If a basin seal fails, water may drip through a round opening, 394 across, on to live parts. We need a roof over them. The datum is the base's top, on the opening's axis; +y is the rear.

To cover: a contactor at x −28 to 18, y −219 to −161, 92 high from y −207 to −172 and 70 at its shoulders; terminals beside it out to x −46; and as much of a circuit board at x 47 to 157, y −205 to −115 as lies under the opening. A lower hood covers everything left of x −62. Free floor lies between the chassis, which ends at y −105, and a flange at y −64; it has M4 threads at (2, −91) and (36, −91). Wires leave to the rear, right of x 60 and near x −30. A gear motor hangs down to 86 at x −84 to −44, y −110 to −86. Wires above come down to 110. 120 a year.

The hood carries only itself, so 1.5 mm galvanised sheet with two bends is enough, laser-cut without tooling. A foot 16 deep takes the two screws, a wall 74 wide rises behind the chassis, and the roof reaches forward over the live parts.

The roof falls 3° to the rear, so water runs to the wall and down to the base, away from the terminals. It passes about 4 above the contactor and stays near 100 at its highest, under the wires.

It spans x −72 to 160, which overlaps the lower hood by 10. The front right corner is cut off obliquely, just outside the opening's edge, where nothing can drip. A notch at the rear left clears the hanging gear motor. On both sides of the wall, from x −38 to 160, the roof's rear edge turns down as a lip 10 deep: water drips off it, and the wires pass out beneath.

The model, in FreeCAD:

```python
"""Contactor hood. Here y = 0 is the foot's edge at the lower bend, which lies at y = -99 from the opening's axis."""

import FreeCAD as App
import Part
from FreeCAD import Vector

SHEET = 1.5
BEND_R = 2
HOOD_FOOT = 16
HOOD_LIP = 10
HOOD_FALL = 3
HOOD_CORNER = 4
HOOD_SCREW_IN = 20
CONTACTOR_HOOD = (-18, 56), 87, [(-38, 0), (-38, -13), (-72, -13), (-72, -119), (60, -119), (160, -30), (160, 0)]
CLEAR = {3: 3.4, 4: 4.5, 5: 5.5, 6: 6.6, 8: 9}


def hood_screws(left, right):
    return [Vector(x, HOOD_FOOT / 2, 0) for x in (left + HOOD_SCREW_IN, right - HOOD_SCREW_IN)]


def upright_edges(plate):
    return [e for e in plate.Edges if e.BoundBox.ZLength > SHEET / 2]


def hood_outlines(ends, height, corners):
    """A drip hood's foot, wall and roof, each lying flat from the bend at which it begins."""
    (left, right), (lip_left, _), (lip_right, _) = ends, corners[0], corners[-1]

    foot = Part.makeBox(right - left, HOOD_FOOT, SHEET, Vector(left, 0, 0))
    foot = foot.makeFillet(HOOD_CORNER, [e for e in upright_edges(foot) if e.CenterOfMass.y > HOOD_FOOT / 2])
    for screw in hood_screws(*ends):
        foot = foot.cut(Part.makeCylinder(CLEAR[4] / 2, SHEET, screw))

    wall = Part.makeBox(right - left, height, SHEET, Vector(left, -height, 0))
    lip = Part.makeBox(lip_right - lip_left, HOOD_LIP, SHEET, Vector(lip_left, -height, 0))
    wall = wall.fuse(lip).removeSplitter()

    points = [Vector(x, y, 0) for x, y in corners]
    roof = Part.Face(Part.makePolygon(points + points[:1])).extrude(Vector(0, 0, SHEET))
    roof = roof.makeFillet(HOOD_CORNER, [e for e in upright_edges(roof) if e.CenterOfMass.y < -0.01])
    return foot, wall, roof


def drip_hood(ends, height, corners):
    foot, wall, roof = hood_outlines(ends, height, corners)
    heel = Vector(0, 0, SHEET + BEND_R), Vector(-1, 0, 0)
    eave = Vector(0, -SHEET - 2 * BEND_R, SHEET + BEND_R + height), Vector(1, 0, 0)

    wall = wall.rotated(*heel, 90)
    roof = roof.rotated(*heel, 90).translated(Vector(0, 0, height)).rotated(*eave, 90 - HOOD_FALL)

    foot_end = min(foot.Faces, key=lambda f: f.CenterOfMass.y)
    wall_end = max(wall.Faces, key=lambda f: f.CenterOfMass.z)
    heel_bend = foot_end.revolve(*heel, 90)
    eave_bend = wall_end.revolve(*eave, 90 - HOOD_FALL)
    return foot.multiFuse([heel_bend, wall, eave_bend, roof]).removeSplitter()


result = drip_hood(*CONTACTOR_HOOD)
Part.show(result)
```
